A robot's forearm rolls on a reducer whose bearings cannot bear the full tilting load alone. A fixed post must reach forward from the reducer's still centre and carry a second bearing. Stiffness matters most, since any give puts the load back on the reducer.

Zero is the reducer's front face, measured forward:
- Reducer: Ø60 pilot hole, 5 deep; eight M8 threads on Ø84, the first at 0°
- Bearing inner ring: bore 65, from 55.5 to 73.5 mm
- Bearing force: 13 kN across the axis, at 65 mm, from any side
- Around the post: the turning forearm, Ø102 inside
- Through the post: a Ø30 shaft, turning
- Inside the pilot hole: the reducer's Ø40 input tube, turning, which ends at -2 mm
- Ahead of the post: a seal plate, turning with the forearm, its face at 74 mm, with a recess Ø84 and 2 deep

It stands in grease. We build 1,000 arms a year with one post each.

Steel, for stiffness: C45, turned, with its fits ground. The shape is a short, fat tube on a flange.

The tube is Ø70. M8 heads are Ø13 on an 84 mm circle, so they leave only 0.5 mm beside it; a thicker tube would foul them. The bore is Ø44, 7 mm clear of the shaft all round. It can't be narrower at the pilot, which reaches 2 mm over the reducer's input tube and clears it by 2 mm all round. Over the 51 mm from flange to load, 13 kN moves the tube about 9 µm, bending and shear together, and stresses it to 23 MPa.

The flange is Ø99 × 14 mm and clears the turning forearm by at least 1.5 mm. The moment at its face is 13 kN × 65 mm = 845 N m, which adds about 5 kN to the worst screw, little for an M8 of high grade. A 4 mm pilot centres it.

The journal is Ø65.02, a light press in the ring, and starts at a shoulder at 55.5 mm that sets the ring's place. It ends at 74 mm, 2 mm short of the floor of the seal plate's recess.

The model, in CadQuery:

```python
"""Roll quill: the fixed post. Z runs forward, and the reducer's front face, the brief's zero, lies at z = 340."""

import cadquery as cq

LEAD = 0.6  # lead-in chamfer
SLIP = 0.02
LIGHT_PRESS = 0.02
CLEARANCE = 9  # M8

SPIGOT_HEIGHT = 4
ROLL_UNIT_LENGTH = 60
QUILL_PILOT = 60  # on the front of the roll unit's carrier
QUILL_SCREWS = (8, 42)  # count, radius
NECK_X = 280
QUILL_X = NECK_X + ROLL_UNIT_LENGTH
QUILL_FLANGE = (99, 14)
QUILL_D = 70
QUILL_BORE = 44
ROLLER_BEARING = (65, 100, 18)
ROLLER_X = 396
ROLLER_FLOAT = 0.5
QUILL_SHOULDER_X = ROLLER_X - ROLLER_FLOAT
SEAL_PLATE_X = ROLLER_X + ROLLER_BEARING[2]

back = QUILL_X - SPIGOT_HEIGHT
flange_front = QUILL_X + QUILL_FLANGE[1]
pilot_r = (QUILL_PILOT - SLIP) / 2
flange_r = QUILL_FLANGE[0] / 2
quill_r = QUILL_D / 2
seat_r = (ROLLER_BEARING[0] + LIGHT_PRESS) / 2
bore_r = QUILL_BORE / 2

# The (r, z) section, with a lead-in on each free edge
section = [
    (pilot_r - LEAD, back),
    (pilot_r, back + LEAD),
    (pilot_r, QUILL_X),
    (flange_r - LEAD, QUILL_X),
    (flange_r, QUILL_X + LEAD),
    (flange_r, flange_front - LEAD),
    (flange_r - LEAD, flange_front),
    (quill_r, flange_front),
    (quill_r, QUILL_SHOULDER_X - LEAD),
    (quill_r - LEAD, QUILL_SHOULDER_X),
    (seat_r, QUILL_SHOULDER_X),
    (seat_r, SEAL_PLATE_X - LEAD),
    (seat_r - LEAD, SEAL_PLATE_X),
    (bore_r + LEAD, SEAL_PLATE_X),
    (bore_r, SEAL_PLATE_X - LEAD),
    (bore_r, back + LEAD),
    (bore_r + LEAD, back),
]
quill = cq.Workplane("XZ").polyline(section).close().revolve(360, (0, 0), (0, 1))

# Quill screws, through the flange
count, radius = QUILL_SCREWS
quill_holes = (
    cq.Workplane("XY", origin=(0, 0, QUILL_X))
    .polarArray(radius, 0, 360, count)
    .circle(CLEARANCE / 2)
    .extrude(QUILL_FLANGE[1])
)

result = quill.cut(quill_holes)
```
